- Holds the service sockets on the side of a robot's cabinet. The choice of sockets may change during trials, and the large wall behind should not change with it.
- The wall has a window 148 mm wide and 188 mm high. Round it, up to 180 × 220 mm of flat wall is free, centred on the window.
- Four snap-in fittings:
  - round socket: hole 22 mm, rim 26 mm;
  - supply inlet: hole 28 × 42 mm, rim 32 × 46 mm;
  - two data sockets: hole 12 × 60 mm, rim 16 × 64 mm.
- Their snaps grip 1.5 mm sheet.
- Plugs are pushed in and pulled out by hand. Dry rooms.
- Needed: one a year.

The snaps decide the sheet: 1.52 mm, here 5052 aluminium. Laser cutting makes outline and openings in one go, and a new set of sockets costs only a new cutting file. Tumbling then takes the burr off every edge.

At 170 × 210 mm the plate overlaps the window by 11 mm all round. That is wide enough for a 4 mm rivet in each corner, 7 mm in from the edges, and it stays inside the free wall.

Round socket and supply inlet stand above each other in one column, the two upright data sockets in the next. Between the columns the rims stay at least 12 mm apart. All openings lie inside the window, so no body meets the wall. The plate's rear part is left blank. Its corners are rounded to 3 mm.

The model, in FreeCAD:

```python
"""Socket plate, drawn where it sits on the cabinet: x runs to the rear from the cabinet's middle, y is the height above the floor.
The window's centre lies at (-185, 505); z = 0 is the wall's outer face, and z points outward."""

import FreeCAD as App
import Part
from FreeCAD import Vector

SHEET = 1.52
SOCKET_PLATE = (-185, 505, 170, 210)
ROUND_SOCKET, MAINS_INLET = (-222, 555, 26, 26, 13), (-222, 440, 32, 46, 3)
DATA_SOCKETS = [(-186, 548, 16, 64, 3), (-186, 453, 16, 64, 3)]
BEZEL = 2  # by which a fitting overlaps its hole


def rounded_box(x, y, width, height, radius):
    """A block of the sheet's thickness, centred on (x, y), with its upright edges rounded."""
    box = Part.makeBox(width, height, SHEET, Vector(x - width / 2, y - height / 2, 0))
    upright = [e for e in box.Edges if e.BoundBox.ZLength > SHEET / 2]
    return box.makeFillet(radius, upright)


def fitting_hole(fitting):
    x, y, width, height, radius = fitting
    if 2 * radius == width:
        return Part.makeCylinder(radius - BEZEL, SHEET, Vector(x, y, 0))
    return rounded_box(x, y, width - 2 * BEZEL, height - 2 * BEZEL, 1)


def plate_rivets(plate):
    x, y, width, height = plate
    dx, dy = width / 2 - 7, height / 2 - 7
    return [(x - dx, y - dy), (x + dx, y - dy), (x + dx, y + dy), (x - dx, y + dy)]


SOCKET_FITTINGS = [ROUND_SOCKET, MAINS_INLET, *DATA_SOCKETS]


def make_socket_plate():
    openings = [fitting_hole(fitting) for fitting in SOCKET_FITTINGS]
    rivets = [Part.makeCylinder(4.1 / 2, SHEET, Vector(x, y, 0)) for x, y in plate_rivets(SOCKET_PLATE)]
    return rounded_box(*SOCKET_PLATE, 3).cut(openings + rivets)


result = make_socket_plate()
Part.show(result)
```
